Both power cables and all the cooling air enter a floor-standing electrical cabinet through its floor, over an open plinth. Taking x from the cabinet's centre line and y back from its front face, the floor fits between side walls at x = ±248.5, a front frame at y = 1.5 and a back panel at y = 297; a 230 x 120 mm gland plate lies on it, centred at x = 105, y = 205, held by M5 screws at x = 0, 105 and 210, y = 155 and 255, with two cable glands, 61 mm across corners, hanging down at x = 50 and 160. It bears the pull of the cables while they are fitted, must pass air through at least 4,000 mm² without admitting a 12 mm finger, and is needed 600 times a year for dry indoor rooms.

The floor joins all four sides and still has to let cables and air through. I make it a shallow tray of 1.5 mm DC01, laser cut and bent, with four 20 mm flanges turned down. They give each neighbour a flat lap for spot welds and stiffen the sheet around its openings.

The glands share one window of 186 x 76 mm. Their outer corners reach 55 + 30.6 = 85.6 mm from its middle, so about 7 mm stays free at the ends and along the sides. Six 6.4 mm holes take M5 clinch nuts, so the gland plate is screwed down from above.

The air gets 28 slots of 60 x 5 mm in a row across the front, 28 x 295 = 8,260 mm² in all. At 5 mm they keep the finger out. They end 30 mm ahead of the gland plate. The floor is powder coated with the shell.

The part in build123d (millimetres):

```python
"""Floor. Origin: the middle of its upper face, 149.25 mm behind the cabinet's front face; y points to the back."""

from build123d import *

WIDTH = 500
DEPTH = 300
SHEET = 1.5
TRAY_FLANGE = 20
CORNER_GAP = 0.2
BACK_Y = DEPTH - 2 * SHEET  # inner face of the back
TRAY_W, TRAY_D, TRAY_Y = WIDTH - 2 * SHEET, BACK_Y - SHEET, (BACK_Y + SHEET) / 2
FLOOR_SLOTS, FLOOR_SLOT_L, FLOOR_SLOT_W, FLOOR_SLOT_PITCH, FLOOR_SLOT_Y = 28, 60, 5, 14, 85
GLAND_PLATE_AT = (105, 205)
GLAND_WINDOW, GLAND_SCREW_PITCH = (186, 76), (105, 100)
CLINCH = {4: (5.4, 7.9, 2), 5: (6.4, 8.7, 2), 6: (8.7, 11, 4)}  # shank, body, high


def grid(x, y, pitch_x, pitch_y, across=2, up=2):
    """The points of a hole pattern about (x, y)."""
    return [(x + (i - (across - 1) / 2) * pitch_x, y + (j - (up - 1) / 2) * pitch_y) for i in range(across) for j in range(up)]


def pair(x, y, pitch):
    return grid(x, y, pitch, 0, up=1)


def folded(points, t, grown=0):
    """The section of a sheet that lies to the left of a line and is bent at its corners; grown is added all round."""
    line = [Vector(p) for p in points]
    left = [Vector(0, 0, 1).cross(b - a).normalized() * t for a, b in zip(line, line[1:])]
    other = [p + n for p, n in zip(line, [left[0], *((a + b) / (1 + a.dot(b) / t ** 2) for a, b in zip(left, left[1:])), left[-1]])]
    with BuildSketch() as section:
        Polygon(*line, *other[::-1], align=None)
        for k in range(1, len(line) - 1):
            outside, inside = (line[k], other[k]) if left[k - 1].cross(left[k]).Z > 0 else (other[k], line[k])
            fillet(section.vertices().sort_by_distance(outside)[0], 2 * t)
            fillet(section.vertices().sort_by_distance(inside)[0], t)
        if grown:
            offset(amount=grown)
    return section.sketch


def tray(w, h, depth, t):
    """A sheet with its outer face on z = 0 and four flanges toward -z, which meet corner to corner over a relief."""
    with BuildPart() as part:
        for plane, across, along in ((Plane.XZ, w, h), (Plane.YZ, h, w)):
            section = folded([(across / 2, -depth), (across / 2, 0), (-across / 2, 0), (-across / 2, -depth)], t)
            extrude(plane * section, along / 2 - 2 * t, both=True)
            with BuildSketch(plane):
                with Locations(pair(0, -depth / 2 - t, across - t)):
                    Rectangle(t, depth - 2 * t)
            extrude(amount=along / 2 - t - CORNER_GAP, both=True)
    return part.part


GLAND_SCREWS = grid(*GLAND_PLATE_AT, *GLAND_SCREW_PITCH, across=3)

with BuildPart() as floor:
    add(tray(TRAY_W, TRAY_D, TRAY_FLANGE, SHEET))
    with BuildSketch(Plane((0, -TRAY_Y, 0))):
        with Locations(grid(0, FLOOR_SLOT_Y, FLOOR_SLOT_PITCH, 0, FLOOR_SLOTS, 1)):
            SlotOverall(FLOOR_SLOT_L, FLOOR_SLOT_W, rotation=90)
        with Locations(GLAND_PLATE_AT):
            RectangleRounded(*GLAND_WINDOW, 6)
        with Locations(GLAND_SCREWS):
            Circle(CLINCH[5][0] / 2)
    extrude(amount=-SHEET, mode=Mode.SUBTRACT)

result = floor.part
```
